This is one side wall of a tracked robot's hull. It closes the hull and carries the inner ends of one track's running gear. Positions are (x forward, z above ground) in mm.

- Closes a folded trough whose outside runs (-635, 430), (-635, 270), (-520, 152), (470, 152), (470, 430).
- Two outriggers, 8 mm thick, are welded to its outside at x -185 and 284, z 237 to 356, in line with two bulkheads welded to its inside. They carry the side plate, which holds the outer ends of the running gear.
- Pivot shafts with 14 mm spigots at (226, 312), (-132, 265) and (-315, 319); a stop peg with the same spigot at (96, 312).
- Drive housing at (-555, 330): 90 mm pilot, four M8 bolts on a 110 mm circle at 45°.
- Idler guide, x 367 to 607 and 46 high about z 330: M8 bolt at (555, 330), 6 mm dowel at (585, 330).
- M6 screws from outside at x -285, -85, 184, 384 (z 373) and x -398, 105 (z 392); an M6 bolt from the inboard side at (516, 392).
- Motor controller inside, M4 screws at x -457 and -283, z 196 and 256.
- Up to 2.6 kN at a pivot.
- Mud and water outside; 40 a year.

The wall has to follow the trough, yet the idler guide reaches 137 mm past the nose. I run the plate on as a round ear to x 625, which backs the whole guide with at least 12 mm to spare.

Mild steel suits a welded hull, and one laser cut gives the outline and every opening except the M4 holes, which are drilled. At 5 mm thick, a 14 mm spigot under 2.6 kN presses on its hole with 2,600 / (14 x 5) = 37 MPa, far below yield. The same thickness gives five turns of M6 thread and seven of M4, so sliders, fender and controller screw straight into the wall without nuts inside.

Holes for spigots, pilot and dowel are 0.2 mm oversize, so that the parts enter a laser-cut hole. A powder coat of 0.06 to 0.1 mm would take 0.12 to 0.2 mm off their diameter, so these holes and the threads are plugged while the hull is coated. Only the stop peg's hole needs no plug, as the peg is welded in before. The lower corners have a 9 mm radius to follow the outside of the folded trough. The tapped holes are threaded in a jig, and the wall is powder coated with the finished hull.

The model, in build123d:

```python
"""Hull side, drawn flat: y here is the height z above ground, and z here runs through the wall's thickness."""

import math
from build123d import *

CUT_PLAY = 0.2  # on a laser-cut hole that takes a spigot or a welded pin
CLEAR = {3: 3.4, 4: 4.5, 5: 5.5, 6: 6.6, 8: 9, 10: 11}
END_X, END_Z = 555, 330
WALL_T = 5
TUB_T = 4
BELLY_Z, HULL_TOP, NOSE_X, EAR_X, EAR_Z = 152, 430, 470, 625, 305
TAIL_X, TAIL_Z, HEEL_X = -635, 270, -520
HULL_OUTLINE = [(TAIL_X, HULL_TOP, 2), (TAIL_X, TAIL_Z, 9), (HEEL_X, BELLY_Z, 9), (NOSE_X, BELLY_Z, 9), (EAR_X, EAR_Z, 70), (EAR_X, HULL_TOP, 85)]
BULKHEAD_X = (-183, 282)
OUTRIGGER_Z = 332
OUTRIGGERS = [(BULKHEAD_X[0] - TUB_T / 2, OUTRIGGER_Z), (BULKHEAD_X[1] + TUB_T / 2, OUTRIGGER_Z)]  # in line with the bulkheads, they carry the side plate
EAR_TAB = (516, 392)
WALL_TABS = [(-398, 392), (105, 392)]  # screwed from outside, through the gap over the side plate
SLIDER_H = 44
SLIDER_SCREWS = [(-100, -9.5), (100, -9.5)]
LARGE_R = 75
SLIDER_Z = END_Z + LARGE_R - 0.5 - SLIDER_H / 2
ROCKER = (226, 312)
ARM = (-132, 265)
DAMPER_TOP = (-315, 319)
SPIGOT_D = 14
PEG_AT = 130
GUIDE_DOWEL = 30
HOUSING_PILOT = 90
HOUSING_PCD = 110
UNIT_EAR = 7
CONTROLLER = (160, 84, 32)
CONTROLLER_AT = (-370, 226)
CONTROLLER_HOLES = [(x * (CONTROLLER[0] / 2 + UNIT_EAR), z * 30) for x in (-1, 1) for z in (-1, 1)]


def rounded(corners, origin=(0, 0)):
    """A face through (x, y, radius) corners."""
    points = [(x - origin[0], y - origin[1]) for x, y, _ in corners]
    turn = sum(a[0] * b[1] - a[1] * b[0] for a, b in zip(points, points[1:] + points[:1]))
    with BuildSketch() as face:
        Polygon(*(points if turn > 0 else points[::-1]), align=None)
        for point, (*_, radius) in zip(points, corners):
            if radius:
                fillet(face.vertices().sort_by_distance(point)[0], radius)
    return face.sketch


def square(pcd):
    """Four holes on a circle, at 45 degrees."""
    return [(x * pcd / 2 / math.sqrt(2), y * pcd / 2 / math.sqrt(2)) for x in (-1, 1) for y in (-1, 1)]


def holes(places, d):
    """A sketch of discs for round holes, which the caller cuts or adds."""
    with BuildSketch() as circles:
        with Locations(*places):
            Circle(d / 2)
    return circles.sketch


PEG = (ROCKER[0] - PEG_AT, ROCKER[1])
SLIDER_HOLES = [(x + along, SLIDER_Z + up) for x, _ in OUTRIGGERS for along, up in SLIDER_SCREWS]
WALL_TAPS = {6: SLIDER_HOLES + WALL_TABS, 4: [(CONTROLLER_AT[0] + x, CONTROLLER_AT[1] + z) for x, z in CONTROLLER_HOLES]}
HOUSING_SCREWS = [(x - END_X, END_Z + z) for x, z in square(HOUSING_PCD)]


def frame_holes():
    """What the hull's side and the side plate both have: three pivots, and the idler guide's bolt and dowel."""
    with BuildSketch() as both:
        add(holes([ROCKER, ARM, DAMPER_TOP], SPIGOT_D + CUT_PLAY))
        add(holes([(END_X, END_Z)], CLEAR[8]))
        add(holes([(END_X + GUIDE_DOWEL, END_Z)], 6 + CUT_PLAY))
    return both.sketch


with BuildPart() as side:
    with BuildSketch():
        add(rounded(HULL_OUTLINE))
        add(frame_holes(), mode=Mode.SUBTRACT)
        add(holes([(-END_X, END_Z)], HOUSING_PILOT + CUT_PLAY), mode=Mode.SUBTRACT)
        add(holes([PEG], SPIGOT_D + CUT_PLAY), mode=Mode.SUBTRACT)
        add(holes(HOUSING_SCREWS, CLEAR[8]), mode=Mode.SUBTRACT)
        add(holes([EAR_TAB], CLEAR[6]), mode=Mode.SUBTRACT)
        for d, places in WALL_TAPS.items():
            add(holes(places, d), mode=Mode.SUBTRACT)
    extrude(amount=WALL_T)

result = side.part
```
